4,000 of these a year drive a small gripper, each in an oval bore of 36 × 20 mm. Datum: middle of the underside; x along the oval, y rearward, z up.

- **Bore:** 16.1 mm from cover to roof. The stroke is 7 mm, and neither end may be touched. At the top of the stroke a 1.6 mm air passage opens at z 5.8 to 7.4, which the seal must not cross.
- **Bought rings:** lobed seal, 1.78 mm thick; guide strip, 2.5 × 1.5 mm.
- **Cover:** a boss, 14 mm wide and 2.5 mm high, stands in its middle.
- **Rod:** ends at z 5 in a 6.02 mm square, 2.7 mm high, its corners on a 7.35 mm circle. It has an M3 thread, and air must not leak along the screw.
- **Switch:** magnetic, outside the front wall at x 5.1.

It should fit either way round. Loads: 8 bar from either side (507 N down, 467 N up), 1.7 Nm of reversing twist from the rod, and 420 N sideways.

Milled 6061-T6 is light and strong enough. The grooves and the rod's seat are cut in one holding, so they line up.

The height is 8.5 mm, which leaves 0.3 mm at each end of the stroke. The seal sits low, at z 0.8 to 3.0, and so stays below the air passage. Its groove squeezes it by 13%. The guide strip lies above it and may pass the passage. The body clears the bore by 0.2 mm, and the crown by 0.8 mm, so air can spread from the passage.

A 14.6 mm recess takes the cover's boss. Above it a 6.00 mm square seat is pressed onto the rod and carries the twist without play. The rod's end bears on about 12 mm² around the pocket of a small O-ring, which seals the screw. Tightened to 1 Nm, the M3 screw clamps with about 1 / (0.2 × 0.003) = 1,670 N, well over the 467 N that pull the piston up. With the air's push on top, the seat bears at most (1,670 + 507) / 12 = 181 MPa; 6061-T6 yields at about 275 MPa.

Two 4 mm magnets sit diagonally opposite, so one always faces the switch.

The model, in CadQuery:

```python
"""Piston."""

import cadquery as cq

EDGE = 0.4
BORE_L = 36
BORE_W = 20
QUAD_W = 2.2
QUAD_DEPTH = 1.55
LAND = 0.8  # beside a seal's groove
SEAT = 0.8
COVER_T = 5.5
BUSH_L = 5
BOSS_D = 14
BOSS_TOP = BUSH_L + QUAD_W + LAND
SWITCH_X = 5.1
PISTON_H, PISTON_GAP, CROWN_GAP = 8.5, 0.2, 0.8  # only its band and seal touch the bore
BAND_W = 2.5
BAND_T = 1.5
BAND_PLAY = 0.04
BAND_Z, BAND_GROOVE = QUAD_W + 2 * LAND, BAND_W + 0.1
NEST_D, NEST_DEPTH = BOSS_D + 0.6, BOSS_TOP - COVER_T  # room for the cover's boss
KEY_FLATS, KEY_DEPTH, KEY_R, KEY_LEAD = 6, 2.5, 0.85, 0.2  # seat for the rod's square, by which the oval keeps the rod from turning
ROD_SEAT = NEST_DEPTH + KEY_DEPTH
PISTON_HOLE, PISTON_SINK = 3.2, 6.7
SCREW_SEAL_POCKET = (5.4, 0.8)
MAGNETS = [(SWITCH_X, -5.5), (-SWITCH_X, 5.5)]
MAGNET_POCKET = (4.1, 4.2)


def oval(height, inset=0, z=0):
    """The cylinder's section, smaller by inset all round, extruded from z up."""
    return (
        cq.Workplane("XY", origin=(0, 0, z))
        .slot2D(BORE_L - 2 * inset, BORE_W - 2 * inset)
        .extrude(height)
    )


def gland(z, width, inset):
    """A groove round an oval, from z up, with its root so far inside the bore."""
    return oval(width, -SEAT, z).cut(oval(width, inset, z))


nest = cq.Workplane("XY").circle(NEST_D / 2).extrude(NEST_DEPTH)
key = cq.Workplane("XY").rect(KEY_FLATS, KEY_FLATS).extrude(ROD_SEAT).edges("|Z").fillet(KEY_R)
key_rim = cq.selectors.BoxSelector(
    (-KEY_FLATS, -KEY_FLATS, NEST_DEPTH - 0.1),
    (KEY_FLATS, KEY_FLATS, NEST_DEPTH + 0.1),
    boundingbox=True,
)
seal_d, seal_depth = SCREW_SEAL_POCKET
seal_pocket = cq.Workplane("XY", origin=(0, 0, ROD_SEAT)).circle(seal_d / 2).extrude(seal_depth)

result = (
    oval(BAND_Z, PISTON_GAP)
    .union(oval(PISTON_H, CROWN_GAP))
    .faces(">Z").edges().chamfer(EDGE)
    .cut(gland(LAND, QUAD_W, QUAD_DEPTH))
    .cut(gland(BAND_Z, BAND_GROOVE, BAND_T + BAND_PLAY))
    .cut(nest)
    .cut(key)
    .edges(key_rim).chamfer(KEY_LEAD)
    .cut(seal_pocket)
    .faces(">Z").workplane(origin=(0, 0, PISTON_H))
    .cskHole(PISTON_HOLE, PISTON_SINK, 90)
    .pushPoints(MAGNETS)
    .hole(*MAGNET_POCKET)
)
```
